This part joins two elastics to a thigh wrap, and the wearer takes it off by hand. The datum is the middle of the webbing loop on the wrap; "up" is up the thigh, along the face of the wrap, and the part lies flat over that face.

- The loop is 25 mm wide and 1 mm thick. It must go on and off without tools, and stay on when slack.
- The main elastic ends in a closed 2 mm cord. It pulls straight up from 26 mm above the datum with 103 N, and 310 N must not bend the part for good.
- A lighter elastic, on a second closed 2 mm cord, pulls from 21 mm up and 8 mm toward the other leg, at about 34° to the first.
- Both cords must be changeable without untying, and must not chafe.
- The same part serves both legs, turned over.
- Sweat, and washing at 30 °C.
- 6,000 a year.

A flat plate with an open slot does both jobs and can be turned over for the other leg. The webbing sits on a 6 mm bar in a 27 mm slot. It enters by a 2.5 mm mouth, and a nose narrows the way up from the bar to about 13 mm, so 25 mm webbing comes out only when it is worked round the nose edge first.

The mouth leaves the bar held at one end only. With 103 N at its middle the root sees 103 × 13.5 = 1,390 N mm on a 3 × 6 mm section, or 77 MPa, and about 230 MPa at 310 N. 7075-T6 plate, 3 mm thick, yields near 500 MPa.

Both cords share one oblong eye, 5 mm wide, with one at each end. A 2.2 mm slit joins it to the mouth, so a closed cord slips in, and both pull away from the slit. The outline is laser-cut. The eye is countersunk all round, 0.7 mm from both faces, and the part is tumbled and anodised to spare the cord. The lighter cord pulls within 2° of square to the eye's long side, so nothing holds it at its end. With only the ends countersunk, 5.4 mm of that side would keep a square edge, and the cord could chafe there.

CAD program (CadQuery, mm):

```python
"""Hook. A G-hook: its bar slips through the wrap's webbing loop, and the nose keeps it there. The cords of the main (side) and lighter (cross) elastics go in
by the same mouth and up the slit, to the two ends of the oblong eye; both pull away from the slit.
The datum, the middle of the webbing loop, is at (0, 18), in the middle of the bar; +Y is up, and the other leg lies toward -X."""

from math import cos, dist, radians, sin
import cadquery as cq

CORD_SLIT = 2.2  # lets a cord into its eye; as narrow as the laser cuts it in 3 mm plate
EYE_CHAMFER = 0.7  # all round the eye, from both faces: the lighter cord can wander along its side
HOOK_T, HOOK_BAR, HOOK_EYE, HOOK_SIDE_EYE, HOOK_CROSS_EYE, HOOK_SLIT_HEADING = 3, (15, 21), 5, (0, 44), (-8, 39), -58


def toward(point, heading, distance):
    return point[0] + distance * cos(radians(heading)), point[1] + distance * sin(radians(heading))


def midpoint(start, end):
    return (start[0] + end[0]) / 2, (start[1] + end[1]) / 2


def eye_workplane(start, end):
    """A workplane in the middle of an oblong eye, with x along it."""
    along = (end[0] - start[0], end[1] - start[1], 0)
    return cq.Workplane(cq.Plane(origin=(*midpoint(start, end), 0), xDir=along, normal=(0, 0, 1)))


def round_corners(plate, corners):
    """Rounds the plate's (x, y, radius) corners."""
    for x, y, radius in corners:
        plate = plate.edges("|Z").edges(cq.selectors.NearestToPointSelector((x, y, 0))).fillet(radius)
    return plate


def eye_countersink(start, end, d, t):
    """What a 90 degree countersink takes from both faces of a plate, run from end to end of an oblong eye."""
    length, mouth = dist(start, end), d + 2 * EYE_CHAMFER
    return (
        eye_workplane(start, end)
        .workplane(offset=-t / 2)
        .slot2D(length + mouth, mouth)
        .workplane(offset=t / 2)
        .slot2D(length + mouth - t, mouth - t)
        .workplane(offset=t / 2)
        .slot2D(length + mouth, mouth)
        .loft(ruled=True)
    )


def hook_plate():
    low, high = HOOK_BAR
    corners = [(-13, low, 2), (21, low, 3), (26, 21, 3), (26, 30, 4), (7, 54, 4), (-4, 54, 4), (-17.5, 45, 4), (-17.5, 32, 1.5), (1, 32, 0), (5, 26, 0), (13.5, 26, 1),
               (13.5, high, 1), (-13.5, high, 1), (-13.5, 26, 1), (-7, 26, 1), (-7, 29.5, 1.5), (-17.5, 29.5, 2), (-17.5, 20, 3)]
    eye = midpoint(HOOK_SIDE_EYE, HOOK_CROSS_EYE)
    plate = cq.Workplane("XY").polyline([corner[:2] for corner in corners]).close().extrude(HOOK_T / 2, both=True)
    plate = round_corners(plate, [corner for corner in corners if corner[2]])
    oblong = (
        eye_workplane(HOOK_CROSS_EYE, HOOK_SIDE_EYE)
        .slot2D(dist(HOOK_CROSS_EYE, HOOK_SIDE_EYE) + HOOK_EYE, HOOK_EYE)
        .extrude(HOOK_T, both=True)
    )
    slit = (
        cq.Workplane("XY", origin=(*eye, 0))
        .transformed(rotate=(0, 0, HOOK_SLIT_HEADING))
        .rect(eye[1] - high, CORD_SLIT, centered=(False, True))
        .extrude(HOOK_T, both=True)
    )
    plate = plate.cut(oblong).cut(slit)
    slit_top = toward(eye, HOOK_SLIT_HEADING, HOOK_EYE / 2)
    return round_corners(plate, [(1, 32, 0.8), (7, 26, 2), *((*toward(slit_top, HOOK_SLIT_HEADING + way, CORD_SLIT / 2), 0.5) for way in (90, -90))])


result = hook_plate().cut(eye_countersink(HOOK_CROSS_EYE, HOOK_SIDE_EYE, HOOK_EYE, HOOK_T))
```
